This piece joins a supply wire to a fixed contact in a 25 A switch. Datum: the clamping screw's axis where it meets the clamping face; x to the switch's rear, y toward the contact, z into the switch.

- Screw: M3.5 x 0.6, with a clamp 9.6 x 6.8. It presses wires of 1 to 4 mm², one on each side, onto the face.
- Deck: a slot 1.3 wide holds the piece on edge. Its grooves end at x = ±5.7, and it runs from y = -4.85 to 5.25. Beyond y = 3.9 the face of the next deck, or of the rear cover, closes it at x = 4.2, and the room for the contact's support too.
- Fixed contact: a rivet, head Ø4, shank Ø2, at x = -3.0, z = 4.7. Its head sits on a surface at y = 5.1, facing away from the screw. The moving contact presses on it with 2 N.
- Free depth for the contact's support: z up to 7.15.

It must not turn under the screwdriver or tarnish at the wire. Ten per switch make a million a year.

A million a year, with a flat clamping face and a shelf at right angles, suits one strip of brass bent to an L in a progressive die. C260 forms well, and tin keeps the wire joint clean.

The strip is 1 mm thick. The clamping plate measures 11.2 x 8, so both edges sit in the deck's grooves with 0.1 mm to spare and take the screw's torque. Beside the screw hole 11.2 - 3.5 = 7.7 mm² remains, or 3.2 A/mm².

One thickness would hold under two turns of thread. The hole is therefore drawn into a collar, 2.1 mm long in all, which gives 3.5 turns.

The leg is 9.6 mm wide and reaches 7 mm in. Its bend has an inside radius of 0.8 mm, and a 2 mm hole takes the rivet. The leg's front corner is rounded to 1.5 mm and the rear one cut off by 4.2 mm.

The part in build123d (millimetres):

```python
"""Terminal. From the screw's axis on the clamping face; z points into the deck, and x to its rear."""

from build123d import *

SCREW_Y = 9.3
SCREW_Z = 8.8
POCKET_X = 9.5
STRIP_T, BEND_R, LEG_W, LEG_R, LEG_CUT = 1, 0.8, 9.6, 1.5, 4.2
TERMINAL_W, FOOT_Y, SHOULDER_Y, LEG_Y, LEG_END = 11.2, 4.6, 12.6, 13.4, 2.5
THREAD_COLLAR = 1.1
TERMINAL_SCREW = (3.5, 7, 7, 2.6)
TIP_X = 4.8
RIVET_D = 2
BRIDGE_W = 5.2
CONTACT_Z = SCREW_Z - (TERMINAL_W - BRIDGE_W) / 2  # deep in the deck, for 6.3 of creepage through its seam
ON_FACE = (Align.CENTER, Align.CENTER, Align.MIN)

leg = LEG_Y - SCREW_Y
with BuildPart() as terminal:
    with BuildSketch(Plane.YZ.offset(-TERMINAL_W / 2)) as section:
        Polygon((0, 0), (leg + STRIP_T, 0), (leg + STRIP_T, POCKET_X - LEG_END), (leg, POCKET_X - LEG_END), (leg, STRIP_T), (0, STRIP_T), align=None)
        fillet(section.vertices().sort_by_distance((leg + STRIP_T, 0, 0))[0], BEND_R + STRIP_T)
        fillet(section.vertices().sort_by_distance((leg, STRIP_T, 0))[0], BEND_R)
    extrude(amount=LEG_W)
    front_corner, rear_corner = terminal.edges().filter_by(Axis.Y).group_by(Axis.Z)[-1].sort_by(Axis.X)
    fillet(front_corner, LEG_R)
    chamfer(rear_corner, LEG_CUT)
    with BuildSketch():
        with Locations((0, (FOOT_Y + SHOULDER_Y) / 2 - SCREW_Y)):
            RectangleRounded(TERMINAL_W, SHOULDER_Y - FOOT_Y, STRIP_T / 2)
    extrude(amount=STRIP_T)
    Cylinder((TERMINAL_SCREW[0] + STRIP_T) / 2, STRIP_T + THREAD_COLLAR, align=ON_FACE)
    Hole(TERMINAL_SCREW[0] / 2)
    with BuildSketch(Plane.XZ.offset(-leg)):
        with Locations((CONTACT_Z - SCREW_Z, POCKET_X - TIP_X)):
            Circle(RIVET_D / 2)
    extrude(amount=-STRIP_T, mode=Mode.SUBTRACT)

result = terminal.part
```
